Four of these hold a motor plate above the floor of a benchtop instrument, 6,000 a year in all. Take the floor's top face as datum.

The floor is 2 mm steel with a 6.6 mm hole under each leg. The plate above is 6 mm thick with a 9 mm hole on the same axis. A guide post stands on the plate: its spigot reaches 5 mm into that hole and has an M6 thread in its end. The leg must pull the post down onto the plate as well as carry the plate.

A motor hangs 40 mm below the plate and must not touch the floor. For strength, assume that one leg takes the whole instrument's weight, 250 N. The place is dry and indoors, and the legs are fitted by hand before the housing closes.

The motor sets the length: 41 mm leaves it 1 mm above the floor. The leg is a plain 16 mm bar of aluminium 6061-T6, turned to length. Its end face covers the plate's 9 mm hole with a ring 3.5 mm wide. Since the post's spigot stops 1 mm short of the plate's underside, the leg bears on the plate and clamps it against the post.

Each end has an M6 thread 13 mm deep. The lower one takes a screw through the floor, the upper one a stud that runs on into the post. A round leg gives a spanner no grip, so a 4 mm cross hole at mid-height takes a bar for tightening. The tapping drills go 16 mm deep at full diameter and their points 1.5 mm further, which leaves about 1 mm of metal between each and the cross hole.

At the cross hole about 137 mm² remains, so 250 N gives less than 2 MPa.

The part in OpenSCAD (millimetres):

```openscad
// Leg.

$fn = 96;

FOOT_H = 10;
THICK = 2;
FLOOR = FOOT_H + THICK;
MOTOR_Z = 53;
POST_D = 16;
LEG_THREAD = 13;
TOMMY_D = 4;
LEG_L = MOTOR_Z - FLOOR;
THREAD_PITCH = 1;  // M6
eps = 0.01;

// Blind thread, entered from z = 0 downwards.
module tapped(d, depth) {
    pilot_depth = depth + 3 * THREAD_PITCH;

    translate([0, 0, -depth])
        cylinder(d = d, h = depth + eps);
    translate([0, 0, -pilot_depth])
        cylinder(d = d - THREAD_PITCH, h = pilot_depth + eps);
}

module leg() {
    difference() {
        cylinder(d = POST_D, h = LEG_L);

        rotate([180, 0, 0])
            tapped(6, LEG_THREAD);
        translate([0, 0, LEG_L])
            tapped(6, LEG_THREAD);

        translate([0, 0, LEG_L / 2])
            rotate([90, 0, 0])
                cylinder(d = TOMMY_D, h = POST_D + 2 * eps, center = true);
    }
}

leg();
```
